- Covers the dirt basket of a pool robot; opened by hand through 100° every time it is emptied.
- Datum: floor, amid the wheels; x across, y rearward, z up.
- Two hinge arms, pivoting at y -67, z 225.5: each takes two 2.9 mm screws at x ±105, y -55 and -42, seat z 222.5.
- Latch hook: two 2.9 mm screws at (±14, 140), seat z 206.
- The deck has a fixed tongue reaching back into the lid: 198 mm wide, rear edge an arc of 346 mm radius, to y -35. Beside the tongue the deck ends at y -81.
- Side trims carry the lid along a line from (y -81, z 166.3) to (y 150, z 177).
- Tail cover: its front edge starts at (y 151, z 177) and leans 15° rearward as it rises.
- Basket well: 289 x 163 mm, centred at y 49. Its rim has a 5 mm soft bulb, to be pressed in by 1.5.
- Suction under the lid: up to 4 kPa.
- Sun, chlorine, drops when open. 30,000 a year.

Suction of 4 kPa over the well's 289 x 163 mm pulls the lid down with about 190 N, and people let lids fall. I choose polycarbonate for toughness, injection moulded with a 2.5 mm wall. It must be a UV-stabilised grade, since the plain one turns brittle in the sun.

The shape is a crowned shell, with sides that come down to the trims. Crown and sides carry the suction out to the edges, so the large face needs no ribs. The inside runs parallel to the outside, so the well's rim can follow it. At front and rear, 3.5 mm between them presses the 5 mm bulb in by about 1.5. Along the well's sides the lid falls at about 61° near the front and 48° near the rear, and 3.5 mm upright leaves only 3.5 x cos 61° = 1.7 mm and 3.5 x cos 48° = 2.3 mm square to the skin: the bulb is pressed in by about 3.3 and 2.7 there, twice what it should be. Before the well is made, its side rims must be lowered to lie 3.5 mm square to the skin all along. That is 3.5 / cos 61° = 7.2 mm upright near the front and 3.5 / cos 48° = 5.2 mm near the rear, so they come down by about 3.7 mm and 1.7 mm.

At the front the lid is cut out round the deck's tongue with a gap of 2.2 mm, so that it can swing. The rear edge is raked 15° to meet the tail.

Six hollow bosses hang inside: four for the hinge arms and two for the hook. All screws go in from below, so the outside stays whole. The sprue stands on the crown, since polycarbonate flows stiffly and this keeps its path short.

The model, in CadQuery:

```python
"""Lid."""

import math
import cadquery as cq

WALL = 2.5
FINE_DRAFT = 0.6
SMALL_PILOT = 2.3
SMALL_BOSS = 6
SEAM_Y = -81
TONGUE_HALF, TONGUE_R, TONGUE_Y = 99, 346, -35
LID_FOOT, LID_HEEL, LID_RAKE = (SEAM_Y, 166.3), (150, 177), 15  # (y, z) of the trims' upper edge; the lid stands on it from y -47 rearward, and ahead of that is up to 2.6 clear, to swing
HINGE_Y = -67
LID_GAP = 2.2
ARM_X = 105
ARM_SCREW_YS = (-55, -42)
ARM_SEAT_Z = 222.5
HOOK_SEAT_Z = 206
HOOK_SCREW = (14, 140)
CANOPY = {
    -100: [(55, 239), (113.5, 230), (117, 222), (135, 211), (150, 191), (156.5, 163), (169.5, 162.5), (176.2, 146), (178, 20)],
    -57: [(55, 242.7), (112.5, 231.5), (116.5, 222), (135, 210.5), (150, 191), (156.5, 164.5), (169.5, 164), (176.2, 146), (178, 20)],
    -52: [(55, 243.2), (112, 232), (122, 226), (140, 212), (150.5, 191), (156.5, 165), (169.5, 164.5), (176.2, 146), (178, 20)],
    30: [(55, 245), (107, 233), (120, 222), (138, 212), (150, 193), (156.5, 168.5), (169.5, 168), (176.2, 146), (178, 20)],
    110: [(55, 227), (104, 218), (119, 212), (135, 205), (149, 191), (156.5, 172.5), (169.5, 171.5), (176.2, 146), (178, 20)],
    170: [(55, 208), (102, 203), (116, 200), (131, 196), (143, 185), (153, 174), (165, 170), (176.2, 144), (178, 20)],
    196: [(55, 180), (96, 175), (112, 171), (128, 163), (141, 151), (153, 141), (167, 136), (176.4, 120), (178, 20)],
    214: [(55, 126), (96, 125), (112, 123), (128, 120), (141, 116), (153, 113), (167, 111), (176.8, 100), (178, 20)],
    222: [(55, 70), (96, 70), (112, 70), (128, 70), (141, 70), (153, 70), (167, 69), (177.4, 58), (178, 20)]}
CANOPY_STATION_BLENDS = [0.02, 0.02, 0.5, 0.5, 0.25, 0.5, 0.5]
CANOPY_SIDE_BLENDS = [0.5, 0.08, 0.25, 0.3, 0.5, 0.06, 0.2, 0.3]
SIDES = (1, -1)


def lean(height, draft):
    return abs(height) * math.tan(math.radians(draft))


def pair(*spots):
    """Each spot and its mirror image across the centre plane."""
    return [(side * x, *rest) for x, *rest in spots for side in SIDES]


def across(half):
    """A whole outline from its half, which starts near the centre plane."""
    return [(-x, *rest) for x, *rest in half[::-1]] + list(half)


def spans(blends):
    """The straights and blends along a row of corners, each as weights of the corners. A blend is the share of both legs that it takes."""
    out, start = [], {0: 1}
    for i, share in enumerate(blends, 1):
        before, after = {i: 1 - share, i - 1: share}, {i: 1 - share, i + 1: share}
        out += [[start, before]] * (start != before) + [[before, {i: 1}, after]] * (share > 0)
        start = after
    return out + [[start, {len(blends) + 1: 1}]]


def patch(poles):
    """A Bezier face over two or three rows of poles."""
    face = cq.Face.makeRuledSurface(cq.Edge.makeBezier(poles[0]), cq.Edge.makeBezier(poles[-1]))
    if len(poles) == 2:
        return face
    # raise the ruled direction to a quadratic and set its middle row of poles
    surface = face._geomAdaptor()
    surface.IncreaseDegree(len(poles[0]) - 1, 2)
    for i, pole in enumerate(poles[1], 1):
        surface.SetPole(i, 2, pole.toPnt())
    return face.trim(0.0, 1.0, 0.0, 1.0)


def sculpt(half_rows, row_blends, half_blends, depth, row_axis, end_axis):
    """A smooth, symmetric solid over a net of corners, or the room that lies depth under its skin. The first and last row are flat across row_axis, the ends of all rows across end_axis."""
    net = [[cq.Vector(*p) for p in across(row)] for row in half_rows]
    rows, columns = len(net), len(net[0])
    normal = {(i, j): (net[i][j + 1] - net[i + 1][j]).cross(net[i + 1][j + 1] - net[i][j]).normalized() for i in range(rows - 1) for j in range(columns - 1)}

    def sunk(i, j):
        near = [normal[k] for k in ((i - 1, j - 1), (i - 1, j), (i, j - 1), (i, j)) if k in normal]
        mean = sum(near, cq.Vector()).normalized()
        step = list((mean * (depth * len(near) / sum(mean.dot(n) for n in near))).toTuple())
        step[row_axis] = {0: 0, rows - 1: depth}.get(i, step[row_axis])
        step[end_axis] *= 0 < j < columns - 1
        return net[i][j] - cq.Vector(*step)

    net = [[sunk(i, j) for j in range(columns)] for i in range(rows)]

    def mix(u, v):
        return sum((net[i][j] * (a * b) for i, a in u.items() for j, b in v.items()), cq.Vector())

    along, round_about = spans(row_blends), spans([*half_blends[::-1], *half_blends])
    faces = [patch([[mix(u, v) for v in vs] for u in us]) for us in along for vs in round_about]
    first, last = (cq.Edge.makeLine(net[i][0], net[i][-1]) for i in (0, -1))
    for i, chord in ((0, first), (rows - 1, last)):
        rim = [cq.Edge.makeBezier([mix({i: 1}, v) for v in vs]) for vs in round_about]
        faces.append(cq.Face.makeFromWires(cq.Wire.assembleEdges([chord, *rim])))
    left, right = ([cq.Edge.makeBezier([mix(u, {j: 1}) for u in us]) for us in along] for j in (0, columns - 1))
    faces.append(cq.Face.makeFromWires(cq.Wire.assembleEdges([first, *right, last, *left[::-1]])))
    return cq.Solid.makeSolid(cq.Shell.makeShell(faces))


FAR = 300


def canopy(depth=0):
    rows = [[(x, y, z) for x, z in row] for y, row in CANOPY.items()]
    return cq.Workplane(obj=sculpt(rows, CANOPY_STATION_BLENDS, CANOPY_SIDE_BLENDS, depth, 1, 2))


def crosswise(points, half=FAR):
    """A side outline (y, z) drawn right across the robot."""
    return cq.Workplane("YZ").polyline(points).close().extrude(half, both=True)


def sleeves(spots, foot, boss, bore):
    """Screw bosses that hang from a wall, cored right up to it."""
    mouth = bore / 2 + lean(6, FINE_DRAFT)  # the bore holds 6 mm in
    tube = cq.Solid.makeCone(boss / 2, boss / 2 + lean(80, FINE_DRAFT), 80).cut(
        cq.Solid.makeCone(mouth, mouth - lean(80, FINE_DRAFT), 80))
    return cq.Compound.makeCompound([solid.moved(cq.Location(cq.Vector(x, y, foot))) for x, y in spots for solid in tube.Solids()])


def tongue(grow=0):
    """The deck's plan: it ends at the side seams, with a tongue that reaches back into the lid."""
    half, radius, seam = TONGUE_HALF + grow, TONGUE_R + grow, SEAM_Y + grow
    corner = TONGUE_Y - TONGUE_R + math.sqrt(radius**2 - half**2)
    plan = (
        cq.Workplane("XY")
        .moveTo(half, corner)
        .threePointArc((0, TONGUE_Y + grow), (-half, corner))
        .lineTo(-half, seam)
        .lineTo(-200, seam)
        .lineTo(-200, -250)
        .lineTo(200, -250)
        .lineTo(200, seam)
        .lineTo(half, seam)
        .close()
    )
    return (
        cq.Sketch()
        .face(plan.val())
        .vertices(">Y")
        .fillet(8 + grow)
        .reset()
        .vertices(cq.selectors.BoxSelector((-half - 1, seam - 1, -1), (half + 1, seam + 1, 1)))
        .fillet(4 - grow)
        .reset()
    )


def lid_edge(y):
    return y, LID_FOOT[1] + (y - LID_FOOT[0]) * (LID_HEEL[1] - LID_FOOT[1]) / (LID_HEEL[0] - LID_FOOT[0])


def rake(z):
    return LID_HEEL[0] + lean(z - LID_HEEL[1], LID_RAKE), z


def lid_outside():
    downward = cq.Plane(origin=(0, 0, 260), xDir=(-1, 0, 0), normal=(0, 0, -1))
    deck = cq.Workplane(downward).placeSketch(tongue(LID_GAP)).extrude(260 - 150, taper=FINE_DRAFT)
    return canopy().cut(deck)


def lid_inside():
    below = crosswise([(-FAR, 0), (-FAR, LID_FOOT[1] + 2.6), (SEAM_Y - 1, LID_FOOT[1] + 2.6), lid_edge(HINGE_Y + 20), LID_HEEL, rake(FAR), (FAR, FAR), (FAR, 0)])
    return (
        canopy(WALL)
        .union(below)
        .cut(sleeves(pair(*((ARM_X, y) for y in ARM_SCREW_YS)), ARM_SEAT_Z, SMALL_BOSS, SMALL_PILOT))
        .cut(sleeves(pair(HOOK_SCREW), HOOK_SEAT_Z, SMALL_BOSS, SMALL_PILOT))
    )


result = lid_outside().cut(lid_inside())
```
